A toy drone needs a bright round eye on its nose, so that the pilot sees which way it points. A lamp shines from behind; there is no camera.

Measured from the eye's axis and the outer face of the nose wall:
- The wall is 1.2 mm thick above the seam and 1.14 mm below it. The seam lies 2.2 mm under the axis.
- The opening has a radius of 3.9 mm. Above the seam its sides run straight down to square corners, 7.88 mm apart.
- The two halves of the wall close round the piece from above and below, and nothing else may be needed to hold it.
- It must not turn or fall out when the toy drops 1 m.
- 200,000 a year.

The wall closes from above and below, so a groove is enough to hold the eye. It is 1.4 mm wide, which leaves 0.2 mm over the thicker wall. Behind it a flange 8.8 mm across overlaps the round opening by 0.5 mm. The neck has the same square shoulders as the opening, less 0.1 mm of play, so it can't turn.

In front, a 12 mm bezel covers the opening's edge and carries six small ribs round a shallow dome. The back is hollow, which leaves 1.1 mm at the middle of the dome and about 0.95 mm in the neck, thin enough to let the lamp through.

Clear ABS, injection moulded along the axis. Two slides form the groove, which a straight pull couldn't release.

CAD program (build123d, mm):

```python
"""Lens."""

import functools
import math
from build123d import *

SEAM = 14
WALL = 0.95
RIB = 0.9
DRAFT = 1
LENS_Z, BEZEL_R, BEZEL_FRONT_R, BEZEL_DEPTH, LENS_R, LENS_DEPTH = 16.2, 6, 4.7, 1.7, 3.9, 2.1
BEZEL_RIB_W, BEZEL_RIB_RISE = 0.6, 0.25
LENS_NECK_R, LENS_FLANGE_R, LENS_GROOVE = 3.8, 4.4, 1.4


def lean(height, angle=DRAFT):
    return height * math.tan(math.radians(angle))


@functools.cache
def lens_opening(play=0.0):
    """The arch of the nose wall that holds the lens's neck, with square shoulders on the seam."""
    with BuildSketch(mode=Mode.PRIVATE) as arch:
        Circle(LENS_NECK_R + play)
        Trapezoid(2 * (LENS_NECK_R + play + lean(LENS_Z - SEAM)), LENS_Z - SEAM, 90 - DRAFT, align=(Align.CENTER, Align.MAX))
    return arch.sketch


@functools.cache
def make_lens():
    """The dummy lens of the nose, looking along +y from the back of its bezel."""
    neck, back = lens_opening(), -LENS_GROOVE - RIB
    with BuildPart() as lens:
        with BuildSketch(Plane.XY):
            with BuildLine():
                Polyline((LENS_R, BEZEL_DEPTH - 0.4), (LENS_R + 0.2, BEZEL_DEPTH), (BEZEL_FRONT_R, BEZEL_DEPTH), (BEZEL_R - 0.02, 0.5), (BEZEL_R, 0), (0, 0), (0, LENS_DEPTH))
                TangentArc((0, LENS_DEPTH), (LENS_R, BEZEL_DEPTH - 0.4), tangent=(1, 0))
            make_face()
        revolve(axis=Axis.Y)
        for turn in range(30, 360, 60):  # six ribs on the bezel
            with BuildSketch(Plane.XY.rotated((0, turn, 0))):
                ridge = BEZEL_DEPTH + BEZEL_RIB_RISE
                Polygon((LENS_R + 0.25, 0.2), (BEZEL_R - 0.1, 0.2), (BEZEL_R - 0.1, 0.6 + BEZEL_RIB_RISE), (BEZEL_FRONT_R, ridge), (LENS_R + 0.35, ridge), align=None)
            extrude(amount=BEZEL_RIB_W / 2, both=True)
        extrude(Plane.XZ * neck, amount=LENS_GROOVE)
        with BuildSketch(Plane.XZ.offset(LENS_GROOVE)):
            Circle(LENS_FLANGE_R)
        extrude(amount=RIB)
        with BuildSketch(Plane.XY):
            with BuildLine():
                hollow, top = LENS_NECK_R - WALL, LENS_DEPTH - 1.1
                Polyline((hollow - 0.05, top - 0.45), (hollow, back), (0, back), (0, top))
                TangentArc((0, top), (hollow - 0.05, top - 0.45), tangent=(1, 0))
            make_face()
            fillet(vertices().sort_by(Axis.X)[-2], WALL / 2)
        revolve(axis=Axis.Y, mode=Mode.SUBTRACT)
    return lens.part


result = make_lens()
```
